A condenser's iris is closed in by this cover, which also carries the lens cell and the pivot of a swinging top lens. With heights from its joint face and angles anticlockwise from above, it sits on a 55 mm body with a 41 mm bore and M2.5 screws on a 46.5 mm circle at 82°, 202° and 322°; the iris ring's 40.9 mm rim tops out at −1.4 mm, its 37 mm hub at 0.4 mm, and a lever 4 mm wide at 0.4 to 1.4 mm must stop after 88° centred on 262°, its screw heads reaching 3 mm within a 33 mm circle. The 26.9 mm cell hangs 15 mm down from 18.8 mm, locked by an M3 screw at 7.3 mm; an M3 pivot screw seats at 14 mm, 180°, 17.8 mm from the axis, under 930 N mm of bending, and a stop block stands beside it on the flange; 2,000 a year.

I turn the cover from aluminium 6061-T6, then mill the slot and drill the holes. It is anodised black.

A lip 1.2 mm deep centres it in the body's bore and holds the iris ring down with 0.2 mm of end play. The lip's 38 mm bore clears the hub, and a 34 mm recess above it clears the lever's screw heads.

The lever slot is 1.8 mm high and open at the joint face, so an end mill reaches it from below. Its ends lie parallel to the lever, which therefore stops flat against them. The slot sits between two of the cover screws.

The sleeve is 36.8 mm outside and 27 mm inside. Behind the pivot's spot face that leaves 4.3 mm for the M3 thread. A 0.8 mm fillet joins sleeve and flange. The stop block is fixed from below, with a countersunk M2 screw and a 1.5 mm pin.

The model, in OpenSCAD:

```openscad
// Cover.

$fn = 96;

FRONT = -98;  // bearing of the middle of the lever slot; the pivot lies along -x
EDGE = 0.3;  // broken edges and lead-ins
PLAY = 0.08;
END_PLAY = 0.1;
DIAL_H = 6.4;
BODY_D = 55;
HOUSING_H = 27.2;
IRIS_BORE = 41;
SCREW_CIRCLE = 46.5;
SCREW_START = FRONT + 60;
FLANGE_T = 4;
SLEEVE_D = 36.8;
SLEEVE_H = 18.8;
SLEEVE_FILLET = 0.8;
BEVEL_D = 31.2;
BEVEL_H = 2.2;
SLOT_H = 1.8;
COUNTERBORE_D = 5.5;
COUNTERBORE_DEPTH = 2.7;
SCREW_CLEAR = 2.9;
LIP_BORE = 38;
LIP_H = 1.2;
HEAD_ROOM_D = 34;
HEAD_ROOM_H = 3.6;
CELL_SCREW_ANGLE = -103;
CELL_SCREW_Z = 41;
PIVOT_Z = 47.7;
PIVOT_SEAT = 17.8;  // spot face for the pivot screw and its seat washer
SPOT_D = 8.2;
LEVER_W = 4;
TRAVEL = 88;
CELL_D = 27;
BLOCK_SCREW = [-23.2, 6.3];
BLOCK_CLEAR = 2.4;
SINK_D = 4.7;
BLOCK_PIN = [-23.2, 10];
BLOCK_PIN_D = 1.5;

NECK_Z = DIAL_H + END_PLAY;
SEAM_Z = NECK_Z + HOUSING_H;

eps = 0.01;

function polar(r, angle) = [r * cos(angle), r * sin(angle)];

// A place on a cylinder, with its z pointing outward.
module radial(r, angle, z) {
    rotate([0, 0, angle]) translate([r, 0, z]) rotate([0, 90, 0]) children();
}

module body() {
    lip_r = (IRIS_BORE - PLAY) / 2;
    rotate_extrude($fn = 240)
        polygon(concat(
            [
                [LIP_BORE / 2, -LIP_H],
                [lip_r - EDGE, -LIP_H],
                [lip_r, -LIP_H + EDGE],
                [lip_r, 0],
                [BODY_D / 2 - EDGE / 2, 0],
                [BODY_D / 2, EDGE / 2],
                [BODY_D / 2, FLANGE_T - EDGE],
                [BODY_D / 2 - EDGE, FLANGE_T]
            ],
            // fillet between flange and sleeve
            [for (i = [0 : 12])
                [SLEEVE_D / 2 + SLEEVE_FILLET, FLANGE_T + SLEEVE_FILLET]
                    + polar(SLEEVE_FILLET, 270 - i * 7.5)],
            [
                [SLEEVE_D / 2, SLEEVE_H - BEVEL_H],
                [BEVEL_D / 2, SLEEVE_H],
                [CELL_D / 2 + EDGE, SLEEVE_H],
                [CELL_D / 2, SLEEVE_H - EDGE],
                [CELL_D / 2, HEAD_ROOM_H],
                [HEAD_ROOM_D / 2, HEAD_ROOM_H],
                [HEAD_ROOM_D / 2, SLOT_H],
                [LIP_BORE / 2, SLOT_H]
            ]
        ));
}

// lever slot; its ends are the stops of the iris
module lever_slot() {
    translate([0, 0, -LIP_H - eps])
        linear_extrude(LIP_H + SLOT_H + eps) {
            polygon([
                [0, 0],
                polar(BODY_D, FRONT - TRAVEL / 2),
                polar(BODY_D, FRONT + TRAVEL / 2)
            ]);
            for (side = [-1, 1])
                rotate(FRONT + side * TRAVEL / 2)
                    translate([0, -LEVER_W / 2])
                        square([BODY_D, LEVER_W]);
        }
}

module flange_screws() {
    for (i = [0 : 2])
        rotate([0, 0, SCREW_START + i * 120])
            translate([SCREW_CIRCLE / 2, 0, 0]) {
                translate([0, 0, -eps])
                    cylinder(h = FLANGE_T + 2 * eps, d = SCREW_CLEAR);
                translate([0, 0, FLANGE_T - COUNTERBORE_DEPTH])
                    cylinder(h = COUNTERBORE_DEPTH + eps, d = COUNTERBORE_D);
            }
}

module block_holes() {
    translate([BLOCK_SCREW.x, BLOCK_SCREW.y, -eps]) {
        cylinder(h = FLANGE_T + 2 * eps, d = BLOCK_CLEAR);
        cylinder(h = SINK_D / 2 + eps, r1 = SINK_D / 2 + eps, r2 = 0);
    }
    translate([BLOCK_PIN.x, BLOCK_PIN.y, -eps])
        cylinder(h = FLANGE_T + 2 * eps, d = BLOCK_PIN_D);
}

module sleeve_holes() {
    radial(SLEEVE_D / 2, 180, PIVOT_Z - SEAM_Z) {
        translate([0, 0, -SLEEVE_D / 4])
            cylinder(h = SLEEVE_D / 4 + eps, d = 3);
        translate([0, 0, PIVOT_SEAT - SLEEVE_D / 2])
            cylinder(h = SLEEVE_D / 2 - PIVOT_SEAT + eps, d = SPOT_D);
    }
    radial(SLEEVE_D / 2, CELL_SCREW_ANGLE, CELL_SCREW_Z - SEAM_Z)
        translate([0, 0, -SLEEVE_D / 4])
            cylinder(h = SLEEVE_D / 4 + eps, d = 3);
}

difference() {
    body();
    lever_slot();
    flange_screws();
    block_holes();
    sleeve_holes();
}
```
